- Closes the outer corner of a greenhouse cart's welded end frame, just beyond the wheel.
- Sizes are from the cart's middle (x) and the floor (z).
- Inboard it meets a rib's outer face at x 726; outboard it covers the end of a skirt plate at x 1,042 to 1,048, z 256 to 412.
- A wheel-bearing plate ends against it at x 726 to 934, z 148 to 163. So does an upright cheek at x 934 to 950, z 65 to 256.
- A side beam ends 1 mm short of it: x 950 to 1,050, z 55 to 255.
- The bearing plate may bring 6.6 kN, upward.
- Sensor cables cross it above the tyre, whose top is at z 200, in a grommet for a 22 mm hole.
- Wet, with fertiliser splashes. 48 a year.

Everything here meets one flat plane, so the part is a flat plate welded to its neighbours. It is laser-cut from 6 mm S235, which welds readily, and is powder-coated with the frame.

The plate is 322 mm wide, from the rib's face to the skirt's outer face, and 357 mm high. Its lower edge lies level with the beam's underside at z 55, so it also covers the beam's open end. The top ends level with the skirt.

Strength doesn't set the thickness: through the section with the cable hole, 6.6 kN / (335 x 6) = 3.3 MPa of shear. The 22 mm hole sits at x 800, z 300, which is 100 mm above the tyre. The plate has no bends and no threads, so it comes off the laser ready to weld.

The part in FreeCAD (millimetres):

```python
"""Corner wall."""

import FreeCAD as App
import Part
from FreeCAD import Vector

HALF_WIDTH = 1050
PLATE = 6
SHEET = 2
BEAM_H = 200
BEAM_Z = 155
FRAME_TOP = 412
SKIRT_X = HALF_WIDTH - SHEET - PLATE
RIB_X = 718
RIB_T = 8
LIGHT_PORT_D = 22
CORNER_PORT = (800, 300)

x0 = RIB_X + RIB_T
z0 = BEAM_Z - BEAM_H / 2
wall = Part.makeBox(SKIRT_X + PLATE - x0, PLATE, FRAME_TOP - z0, Vector(x0, -PLATE / 2, z0))

port_x, port_z = CORNER_PORT
port = Part.makeCylinder(LIGHT_PORT_D / 2, PLATE + 2, Vector(port_x, -PLATE / 2 - 1, port_z), Vector(0, 1, 0))
wall = wall.cut(port)

result = wall
Part.show(result)
```
